Job: the robot's hip. It turns about an upright axis in the deck and carries thigh and knee cylinder. 120 a year, indoors.

Datum: deck top on that axis; x outward, z up.
- Two bearings, 20 x 32 x 7, 1 mm apart, from z = 0 down; inner rings 23.8 outside.
- Swing lever at z = -15: two M3 screws at ±90°, two 3 mm dowels at 135° and 225°, on a 14.5 circle. Torque 9.4 N m.
- Thigh: 14 thick, 14.4 over its bushes, end radius 27, on a 10 mm pin at z = 42.5 that grips 28.
- Knee cylinder: eye 5.8 thick, radius 6, on a 5 mm pin at x = 33, z = 7.5 that grips 14. 314 N.
- Magnet 6 x 20, across, at x = -21.5, facing the deck.
- Upright probe at x = -10.5: flange 7 mm, underside at z = 10.5.
- Two 3 mm hoses and a thin wire pass from below, under the thigh, outward. The probe's own wire goes down beside them.

Thigh and cylinder both want forks, and the bearings want a shaft, so I mill a block of 6061 and turn its stub afterwards. One piece avoids a joint in the path of the swing torque.

The thigh's gap is 14.6 mm, 0.2 mm of play, between 6.7 mm cheeks. Its floor at 14.5 mm clears the thigh's end by 1 mm. Below that runs a channel 12.4 mm wide and 6 mm deep, which takes hoses and wires from the 9 mm bore; its mouth is eased. The lug in front has a 6 mm gap and 4 mm cheeks.

The stub is 20.01 mm, a light press in the inner rings, and 15 mm long. A land 23.5 mm across and 0.5 mm high touches only the inner ring and lifts the block off the deck. The M3 threads sit midway in the stub's wall, with 1.25 mm of metal on each side. Dowel holes are 2.98 mm for a press fit. The magnet lies in a groove open below.

The model, in FreeCAD:

```python
"""Hip bracket. Origin on the deck, x outward. Its hollow stub turns in the deck's bearings."""

import math
import FreeCAD as App
import Part
from FreeCAD import Vector

PITCH = {3: 0.5}
LEAD = 0.4  # lead-in of bores and shaft ends
HIP_H = 42.5  # hip pin above the deck
FORK_GAP = 14.6
JOINT_W = 28
BRACKET_R, BRACKET_FLOOR, BRACKET_LIFT = 26.5, 14.5, 0.5
LUG_AT, LUG_R, LUG_W = (33, 7.5), 7, 14
CHANNEL_X, CHANNEL_W, CHANNEL_Z, CHANNEL_MOUTH = (-8, 23), 12.4, 8.5, 11.6  # hose way under the thigh
BEARING_BORE = 20
BEARING_T = 7
BEARING_LAND = 23.5
SNAP_RING_T = 1
PRESS = 0.02
STUB_PRESS = 0.01
STUB_L, STUB_BORE, STUB_CIRCLE = 2 * BEARING_T + SNAP_RING_T, 9, 14.5
DOWEL_D = 3
STUB_DOWEL_DEPTH = 6
LARGE_PIN_D, SMALL_PIN_D = 10, 5
EYE_GAP = 6
LEVER_DOWELS, LEVER_SCREWS = (-45, 45), (-90, 90)  # two dowels carry the torque
PROBE_SEAT_D = 7.1
GLUE = 0.1
MAGNET_D, MAGNET_L = 6, 20
SWING_PROBE_R = 21.5
HIP_PROBE_X, HIP_PROBE_Z = -10.5, 10.5
Y = Vector(0, 1, 0)
Z = Vector(0, 0, 1)


def polar(r, angle):
    return Vector(r * math.cos(math.radians(angle)), r * math.sin(math.radians(angle)), 0)


def hole(at, along, d, depth):
    """A hole at one point, or at each of a list."""
    return [Part.makeCylinder(d / 2, depth, p, along) for p in (at if isinstance(at, list) else [at])]


def cone(at, along, d, small):
    """A 90 degree countersink or lead-in."""
    return [Part.makeCone(d / 2, small / 2, (d - small) / 2, at, along)]


def core_depth(m, depth):
    return depth + 1.6 * PITCH[m]


def tapped(at, along, m, depth):
    return hole(at, along, m, depth) + hole(at, along, m - PITCH[m], core_depth(m, depth))


def arc_face(start, middle, end, *corners):
    """A face inside an arc and the straight lines that lead from its end over the corners to its start."""
    arc = Part.Arc(start, middle, end).toShape()
    lines = Part.makePolygon([end, *corners, start])
    return Part.Face(Part.Wire([arc] + lines.Edges))


def magnet_groove(seat, length, depth):
    """A round-bottomed groove for a rod magnet, which lies along y; it opens downward."""
    r, half = (MAGNET_D + GLUE) / 2, (length + GLUE) / 2
    top = seat + Z * r
    left, right = seat - Vector(r, 0, 0), seat + Vector(r, 0, 0)
    down = Z * -depth
    middle = arc_face(left, top, right, right + down, left + down)
    middle.translate(Y * -half)
    groove = middle.extrude(Y * (2 * half))
    slant = r * math.sqrt(0.5)
    quarter = arc_face(top, seat + Vector(slant, 0, slant), right, right + down, seat + down)
    for side in (1, -1):
        end = quarter.translated(Y * (side * half))
        groove = groove.fuse(end.revolve(seat + Y * (side * half), Z * side, 180))
    return [groove.removeSplitter()]


def section(points):
    """Half section of a turned piece from (diameter, z)."""
    return Part.Face(Part.makePolygon([Vector(d / 2, 0, z) for d, z in points + points[:1]]))


def on_stub(angles, z):
    return [polar(STUB_CIRCLE / 2, angle) + Z * z for angle in angles]


def under_lever(angles):
    """Places on the stub's end, from the lever's angles, which count from inboard."""
    return on_stub([angle + 180 for angle in angles], -STUB_L)


SWING_MAGNET_SEAT = Vector(-SWING_PROBE_R, 0, BRACKET_LIFT + MAGNET_D / 2 + GLUE)
DEPTH_M3 = 7.5


def hose_channel():
    r = CHANNEL_W / 2
    x0, x1 = CHANNEL_X
    a, b = Vector(x0 + r, -r, CHANNEL_Z), Vector(x1 - r, -r, CHANNEL_Z)
    c, d = Vector(x1 - r, r, CHANNEL_Z), Vector(x0 + r, r, CHANNEL_Z)
    return Part.Face(Part.Wire([
        Part.LineSegment(a, b).toShape(),
        Part.Arc(b, Vector(x1, 0, CHANNEL_Z), c).toShape(),
        Part.LineSegment(c, d).toShape(),
        Part.Arc(d, Vector(x0, 0, CHANNEL_Z), a).toShape(),
    ]))


STUB_D = BEARING_BORE + STUB_PRESS
STUB_OUTSIDE = [(STUB_D - 2 * LEAD, -STUB_L), (STUB_D, LEAD - STUB_L), (STUB_D, 0), (BEARING_LAND, 0), (BEARING_LAND, BRACKET_LIFT)]

body = arc_face(
    Vector(BRACKET_R, -JOINT_W / 2, HIP_H),
    Vector(0, -JOINT_W / 2, HIP_H + BRACKET_R),
    Vector(-BRACKET_R, -JOINT_W / 2, HIP_H),
    Vector(-BRACKET_R, -JOINT_W / 2, BRACKET_LIFT),
    Vector(BRACKET_R, -JOINT_W / 2, BRACKET_LIFT),
).extrude(Y * JOINT_W)
lug = arc_face(
    Vector(LUG_AT[0], -LUG_W / 2, LUG_AT[1] - LUG_R),
    Vector(LUG_AT[0] + LUG_R, -LUG_W / 2, LUG_AT[1]),
    Vector(LUG_AT[0], -LUG_W / 2, LUG_AT[1] + LUG_R),
    Vector(BRACKET_R, -LUG_W / 2, LUG_AT[1] + LUG_R),
    Vector(BRACKET_R, -LUG_W / 2, LUG_AT[1] - LUG_R),
).extrude(Y * LUG_W)
stub = section(STUB_OUTSIDE + [(0, BRACKET_LIFT), (0, -STUB_L)]).revolve(Vector(0, 0, 0), Z, 360)
bracket = body.fuse(lug).fuse(stub).removeSplitter()

cuts = [
    Part.makeBox(2 * BRACKET_R, FORK_GAP, HIP_H + BRACKET_R, Vector(-BRACKET_R, -FORK_GAP / 2, BRACKET_FLOOR)),
    Part.makeBox(3 * LUG_R, EYE_GAP, BRACKET_FLOOR + 1, Vector(BRACKET_R, -EYE_GAP / 2, 0)),
    hose_channel().extrude(Z * (BRACKET_FLOOR - CHANNEL_Z)),
]
cuts += hole(Vector(0, 0, -STUB_L), Z, STUB_BORE, STUB_L + BRACKET_FLOOR)
cuts += cone(Vector(0, 0, CHANNEL_Z), -Z, CHANNEL_MOUTH, STUB_BORE)
cuts += tapped(under_lever(LEVER_SCREWS), Z, 3, DEPTH_M3)
cuts += hole(under_lever(LEVER_DOWELS), Z, DOWEL_D - PRESS, STUB_DOWEL_DEPTH)
cuts += hole(Vector(0, JOINT_W / 2, HIP_H), -Y, LARGE_PIN_D, JOINT_W)
cuts += hole(Vector(LUG_AT[0], LUG_W / 2, LUG_AT[1]), -Y, SMALL_PIN_D, LUG_W)
cuts += hole(Vector(HIP_PROBE_X, 0, HIP_PROBE_Z), Z, PROBE_SEAT_D, BRACKET_FLOOR - HIP_PROBE_Z)  # the probe stands on this floor; its lead leaves by the channel
cuts += magnet_groove(SWING_MAGNET_SEAT, MAGNET_L, MAGNET_D / 2 + GLUE)
for tool in cuts:
    bracket = bracket.cut(tool)

result = bracket.removeSplitter()
Part.show(result)
```
